- Job: one of two posts that anchor a strap over a robot's battery, one at each end of the pack.
- Stands on a 3 mm steel base plate, to which it is fixed for good, beside the opening that the battery rises through. Nothing may overhang the opening.
- The strap is 25 wide and comes down on the side away from the battery, 3 from the opening's edge. Two M3 screws, 12 apart, hold it from that side.
- Two packs are offered, one 20 taller than the other. The screws sit 43 above the plate for the low pack and 63 for the tall one.
- Load: the robot may be turned over for service, and the heavier pack weighs about 4.5 kg, so 22 N upward a post.
- Room: 25 along the plate from the opening's edge.
- Needed: 600 a year.

The load is small, so the thread decides the thickness. In 3 mm S235 an M3 screw gets six pitches, and no nut has to be held behind the post, where the battery is. S235 also welds readily to the base plate.

I cut it by laser and fold it once into an L, 25 mm wide like the strap. The upright's battery side is level with the opening's edge, and its other face is the 3 mm further out where the strap lies. The foot points away from the battery and reaches 21 mm from the edge, which gives the weld its length.

The upright is 71 mm tall, 8 mm above the upper screws. It has two pairs of M3 threads, at 43 and 63 mm, so one post serves both packs and the user only moves two screws.

The part in CadQuery (millimetres):

```python
"""Strap post.

The origin is on top of the base plate, in the middle of the face that the strap lies on, 3 outside the opening's edge;
+y points away from the battery.
"""

import cadquery as cq

SIDES = (1, -1)  # left, right
PLATE = 3

BASE_Z = 104
FLOOR_Z = BASE_Z + PLATE
STRAP_W, STRAP_SCREW_X, POST_FOOT, POST_TOP = 25, 6, 18, 178
STRAP_LEVELS = (150, 170)  # for the low pack and the tall one; like POST_TOP, heights in the robot, where the base plate's top is at FLOOR_Z

# Bends have the inside radius PLATE
post = (
    cq.Workplane("YZ")
    .moveTo(-PLATE, POST_TOP - FLOOR_Z)
    .lineTo(-PLATE, 2 * PLATE)
    .tangentArcPoint((PLATE, 0), relative=False)
    .lineTo(POST_FOOT, 0)
    .lineTo(POST_FOOT, PLATE)
    .lineTo(PLATE, PLATE)
    .tangentArcPoint((0, 2 * PLATE), relative=False)
    .lineTo(0, POST_TOP - FLOOR_Z)
    .close()
    .extrude(STRAP_W / 2, both=True)
)

post = (
    post.copyWorkplane(cq.Workplane("XZ", origin=(0, -PLATE, 0)))
    .pushPoints([(side * STRAP_SCREW_X, z - FLOOR_Z) for z in STRAP_LEVELS for side in SIDES])
    .hole(3)
)

result = post
```
